When the lid of a drone's battery hatch swings open, two 1.5 mm cords stop it, and each needs an anchor inside the lid. The lid is a thin plastic dome, 0.9 mm thick, with an inside radius of 200.1 mm, and its outside must stay unbroken here. Taut, the cord pulls away from the wall, leaning about 40 degrees to one side across the slope, with up to 30 N. The cord ends in a 4 mm knot and should leave the anchor within 10 mm of the wall. Production is 600 a year.

With no holes allowed in the lid, the anchor has to hold by adhesive, and the pull tries to peel it. So it has a broad foot: a 24 mm disc, domed to 200 mm radius for an even 0.1 mm bond. The straight part of the pull, 30 N x cos 40° = 23 N, spreads over 450 mm², only 0.05 MPa. The sideways part, 30 N x sin 40° = 19 N, acts 4.7 mm from the bond and tilts the disc, which adds 0.07 MPa at its edge. Together that is 0.12 MPa, still little for epoxy on plastic, which holds a few MPa. The disc is about 1.4 mm thick in the middle and thinner toward its edge, so it can follow the dome as it flexes.

A 3 mm thick lug stands across the slope, in the plane of the pull, so the cord bends it along its strong direction. Its foot is 18 mm wide and slopes in to a 6 mm round eye. The 2 mm hole passes the cord and stops the knot.

PA12 powder printing makes disc, lug and domed face in one piece without a tool.

The model, in CadQuery:

```python
"""Tether eye. A pad, domed for bonding inside the lid; its lug stands in the plane of the cord's pull.

The origin lies on the lid's outside (the crown), 0.9 mm above its inner wall; Z points out of the lid, X up the slope.
"""

import math

import cadquery as cq

GLUE = 0.1  # bond line of epoxy, on etched and primed faces
CROWN_R = 201  # one sphere runs over the lid and the body's rim
LID_WALL = 0.9
CORD_HOLE = 2
EYE_D = 6
EYE_T = 3
EYE_DROP = 5.7
EYE_PAD_D, EYE_PAD_T = 24, 1.5

depth = LID_WALL + EYE_PAD_T
crown = cq.Workplane("XZ", origin=(0, 0, -CROWN_R)).sphere(CROWN_R - LID_WALL - GLUE)
pad = cq.Workplane("XY", origin=(0, 0, -depth)).circle(EYE_PAD_D / 2).extrude(depth).intersect(crown)

top = 3 * EYE_D / 2
bottom = top - (EYE_DROP - depth) / math.tan(math.radians(30))
gusset = (
    cq.Workplane("YZ")
    .polyline([(-top, -depth), (-bottom, -EYE_DROP), (bottom, -EYE_DROP), (top, -depth)])
    .close()
    .extrude(EYE_T / 2, both=True)
)
lug = cq.Workplane("YZ", origin=(0, 0, -EYE_DROP)).circle(EYE_D / 2).extrude(EYE_T / 2, both=True)
cord_hole = cq.Workplane("YZ", origin=(0, 0, -EYE_DROP)).circle(CORD_HOLE / 2).extrude(EYE_T, both=True)

result = pad.union(gusset.union(lug).cut(cord_hole))
```
